A robot's camera head sits on a slim mast that starts at its gripper box. This part is the mast's straight run.

Stations are in mm from the head end.

- Head end: a spigot, 31.3 across, enters 26 deep. It has M3 threads at 6, on two opposite sides.
- Box end: a clamp socket, 34.65 across and 24 deep, holds stations 375 to 399.
- A collar of 35.4 bore is bonded on at 68 to 124. Through its side, a quarter turn from the M3 threads, the head's cables leave at 102; they need a 14 mm hole.
- A 22 mm motor and its leads lie inside.
- If the head catches on something, the elbow presses it sideways with 237 N, at a point 24 beyond the head end.
- Outdoors, sealed at both ends. 60 a year.

Standard drawn tube of 35 x 2 mm almost fits all three neighbours, so I saw it to 399 mm and machine only where it must fit. The box end is turned to 34.6 mm over 25 mm, which also trues it for the clamp. The head end is bored to 31.4 mm over 27 mm for the spigot. The collar goes over the drawn surface, and its adhesive fills the gap.

Bending is worst at the socket's mouth: 237 N x 0.399 m = 95 N m. The turned section there, 34.6 x 31 mm, has a modulus of 1,446 mm³ and sees 65 MPa, well within 6061-T6.

The 14 mm cable hole pierces one wall only. It lies near the head, where the moment is about a third of that. Two countersunk M3 holes at station 6 keep the heads flush in the 1.8 mm wall.

The part in build123d (millimetres):

```python
"""Third tube, the mast's straight run. Its head end lies at z = 24, so z is the brief's station plus 24."""

import math
from build123d import *

LINK_3 = 528
MAST_D = 35
TUBE_WALL = 2
TUBE_SKIM = 0.4  # turned off the drawn tube's diameter, or bored out of it, where it fits
BOX_AXIS = (33, 15)
REAR_CAP_X = -72
MAST_SOCKET_X = -96
LIFT_OFFSET = 22
LIFT_SPIGOT_X = (24, 50)
LIFT_SCREWS = [(30, 0)]
SLEEVE_PORT = (126, LIFT_OFFSET)
SCREW = {2.5: (0.45, 2.9, 4.5, 2.5, 2), 3: (0.5, 3.4, 5.5, 3, 2.5), 4: (0.7, 4.5, 7, 4, 3), 5: (0.8, 5.5, 8.5, 5, 4), 6: (1, 6.6, 10, 6, 5), 8: (1.25, 9, 13, 8, 6)}
ORIGIN, CUT = [(0, 0)], Mode.SUBTRACT


def spot(point, axis, level):
    a, b = point
    return Vector({"X": (level, a, b), "Y": (a, level, b), "Z": (a, b, level)}[axis[-1]])


def toward(side):
    return spot((0, 0), side, -1 if side[0] == "-" else 1)


def outline(*corners):
    """A face through corners (a, b) or (a, b, radius)."""
    ends = []
    for before, here, after in zip(corners[-1:] + corners[:-1], corners, corners[1:] + corners[:1]):
        p, r = Vector(here[:2]), here[2] if len(here) > 2 else 0
        u, v = (Vector(before[:2]) - p).normalized(), (Vector(after[:2]) - p).normalized()
        half = math.radians(u.get_angle(v)) / 2
        ends.append((p + u * (r / math.tan(half)), p + (u + v).normalized() * (r / math.sin(half) - r), p + v * (r / math.tan(half))) if r else (p, None, p))
    edges = []
    for (start, middle, end), following in zip(ends, ends[1:] + ends[:1]):
        if middle is not None:
            edges.append(Edge.make_three_point_arc(start, middle, end))
        if (following[0] - end).length > 1e-6:
            edges.append(Edge.make_line(end, following[0]))
    face = Face(Wire(edges))
    return face if face.normal_at().Z > 0 else -face


def round_face(d, centre=(0, 0)):
    return Face(Wire.make_circle(d / 2, Plane((*centre, 0))))


def prism(faces, low, high, axis="Z", mode=Mode.ADD):
    plane = {"X": Plane.YZ.offset(low), "Y": Plane.XZ.offset(-low), "Z": Plane.XY.offset(low)}[axis]
    extrude([plane * f for shape in (faces if isinstance(faces, list) else [faces]) for f in shape.faces()], high - low, dir=toward(axis), mode=mode)


def bore(d, low, high, points=ORIGIN, axis="Z"):
    prism([round_face(d, p) for p in points], low, high, axis, CUT)


def section(corners):
    """Half section through corners (diameter, z) or (diameter, z, chamfer)."""
    points = []
    for before, here, after in zip(corners[-1:] + corners[:-1], corners, corners[1:] + corners[:1]):
        p = Vector(here[0] / 2, here[1])
        points += [tuple(p + (Vector(q[0] / 2, q[1]) - p).normalized() * here[2])[:2] for q in (before, after)] if len(here) > 2 else [(p.X, p.Y)]
    return Plane.XZ * outline(*points)


def sink(steps, side, face, points):
    """Holes of steps (diameter, depth), from the face at that level on that side."""
    cutter = Solid.revolve(section(((0, 0), *((d, -depth) for d, depth in steps), (0, -steps[-1][1]))), 360, Axis.Z)
    add([Plane(spot(p, side, face), z_dir=toward(side)) * cutter for p in points], mode=CUT)


def countersunk(m, depth, side, face, points):
    sink([(2.24 * m, 0), (SCREW[m][1], (2.24 * m - SCREW[m][1]) / 2), (SCREW[m][1], depth)], side, face, points)


def arm_tube(d, low, high, outsides, insides, pins=()):
    """outsides and insides: the stretches that are turned and bored to fit."""
    with BuildPart() as tube:
        prism(round_face(d) - round_face(d - 2 * TUBE_WALL), low, high)
        for span in outsides:
            prism(round_face(d + 1) - round_face(d - TUBE_SKIM), *span, mode=CUT)
        for span in insides:
            bore(d - 2 * TUBE_WALL + TUBE_SKIM, *span)
        for z in pins:
            bore(SCREW[4][1], 0, d, [(0, z)], "X")
    return tube.part


start, end = LIFT_SPIGOT_X[0], LINK_3 - BOX_AXIS[0] + REAR_CAP_X
with BuildPart() as tube:
    add(arm_tube(MAST_D, start, end, [(end - REAR_CAP_X + MAST_SOCKET_X - 1, end)], [(start, LIFT_SPIGOT_X[1] + 1)]))
    bore(14, 0, MAST_D, [(0, SLEEVE_PORT[0])], "Y")
    for side in ("+X", "-X"):
        countersunk(3, 2 * TUBE_WALL, side, toward(side).X * MAST_D / 2, [p[::-1] for p in LIFT_SCREWS])

result = tube.part
```
